- Fixed wall of a vacuum pump's first drag stage: a smooth spinning sleeve drags gas down along it. It also carries the blade stack above.
- Heights in mm from the floor of the base's well.
- Base: well Ø112, rim top at 30. On the rim lies a 112 × 3 O-ring, to be closed to 2.25; it pushes up with an estimated 1.2 kN.
- Vent: Ø9.7 opening in the well's wall at 15.5; its air must get past.
- Sleeve: Ø100, 6 to 42, 60,000 rpm clockwise from above. Its radius grows 0.25 at speed; keep 0.3 clear.
- Rotor above it: Ø104 from 38, blades of Ø112 up to 55.
- First blade row: Ø117 rim, underside at 56; the ring on it has a Ø117.4 lip reaching down to 54.8.
- Housing bore: Ø120.
- One per pump, 2,000 a year.

The drag gap decides how well this stage pumps, so the grooved bore and the pilot that centres it are turned to close limits, in 6061-T6. The bore's radius is 50.55 mm: 50 for the sleeve, 0.25 for its growth and 0.3 to stay clear.

Over 31 mm of height run 24 helical grooves, 1.2 mm deep. Each is 3 mm high with a 1 mm land, and the lead is 96 mm. They are right-handed, so gas dragged clockwise moves down. Both ends are open.

Below the Ø111.95 pilot the outside steps back to leave 0.8 mm in the well. Without that step the wall would cover the vent opening.

A shoulder at 32.25 mm closes the O-ring to its 2.25 mm. From 37 mm up, a collar with a Ø114 bore surrounds the rotor, 1 mm clear of the blades. It ends in a spigot, 1.5 mm high, that carries the first blade row and centres the ring above.

The model, in CadQuery:

```python
"""Outer drag stator.

The pump's heights, used below, start 48 mm under the floor of the base's well; the piece's own origin is 6 mm above that floor.
"""

import cadquery as cq

SEAM_Z = 73
BORE_R = 60
PLAY = 0.025  # a side, on centring spigots
SPIGOT_Z = 78
WELL_R = 56
STACK_Z = 104
GAP = 1
SPACER_R = 57
RIM_R = 58.5
NEST_H = 1.5
NEST_PLAY = 0.1
STACK_RING_H = 2.25
SLEEVE_Z, OUTER_SLEEVE_R, DRAG_GAP = 54, 50, 0.3
OUTER_GROWTH = 0.25  # of the sleeve's radius at speed
WEB_Z = 90
LIP_H = 4
DRAG_LEAD = 96
DRAG_STARTS = 24
DRAG_W = 3
DRAG_DEPTH = 1.2
DRAG_R = OUTER_SLEEVE_R + OUTER_GROWTH + DRAG_GAP
DRAG_TOP = WEB_Z - LIP_H - GAP


def drag_groove(r, depth, z0, z1, lefthand):
    """One helical channel in the wall at radius r, running out beyond both ends; a negative depth goes inward."""
    clear, start = r - depth / 4, z0 - DRAG_W - 0.5
    helix = cq.Wire.makeHelix(DRAG_LEAD, z1 + 0.5 - start, r, center=cq.Vector(0, 0, start), lefthand=lefthand)
    return (
        cq.Workplane("XZ")
        .polyline([(clear, start), (r + depth, start), (r + depth, start + DRAG_W), (clear, start + DRAG_W)])
        .close()
        .sweep(cq.Workplane(obj=helix), isFrenet=True)
    )


# The profile is in the pump's heights; the piece's own origin is at SLEEVE_Z.
ring_r = BORE_R - 0.1
ring_z = SPIGOT_Z + STACK_RING_H
nest_z = STACK_Z - NEST_H
OUTER_DRAG = [
    (DRAG_R, SLEEVE_Z),
    (WELL_R - 0.8 - 0.3, SLEEVE_Z),
    (WELL_R - 0.8, SLEEVE_Z + 0.3),
    (WELL_R - 0.8, SEAM_Z - 1),
    (WELL_R - PLAY, SEAM_Z),
    (WELL_R - PLAY, ring_z),
    (ring_r - 0.3, ring_z),
    (ring_r, ring_z + 0.3),
    # The top of a ring of the stack: a spigot for the lip of the next.
    (ring_r, nest_z - 0.5),
    (ring_r - 0.5, nest_z),
    (RIM_R + NEST_PLAY, nest_z),
    (RIM_R + NEST_PLAY, STACK_Z),
    (SPACER_R, STACK_Z),
    (SPACER_R, DRAG_TOP),
    (DRAG_R, DRAG_TOP),
]

down = drag_groove(DRAG_R, DRAG_DEPTH, 0, DRAG_TOP - SLEEVE_Z, lefthand=False).val()
grooves = (
    cq.Workplane("XY")
    .polarArray(0, 0, 360, DRAG_STARTS)
    .eachpoint(lambda loc: down.moved(loc))
)

stator = (
    cq.Workplane("XZ", origin=(0, 0, -SLEEVE_Z))
    .polyline(OUTER_DRAG)
    .close()
    .revolve(360, (0, 0, 0), (0, 1, 0))
    .cut(grooves)
)

result = stator
```
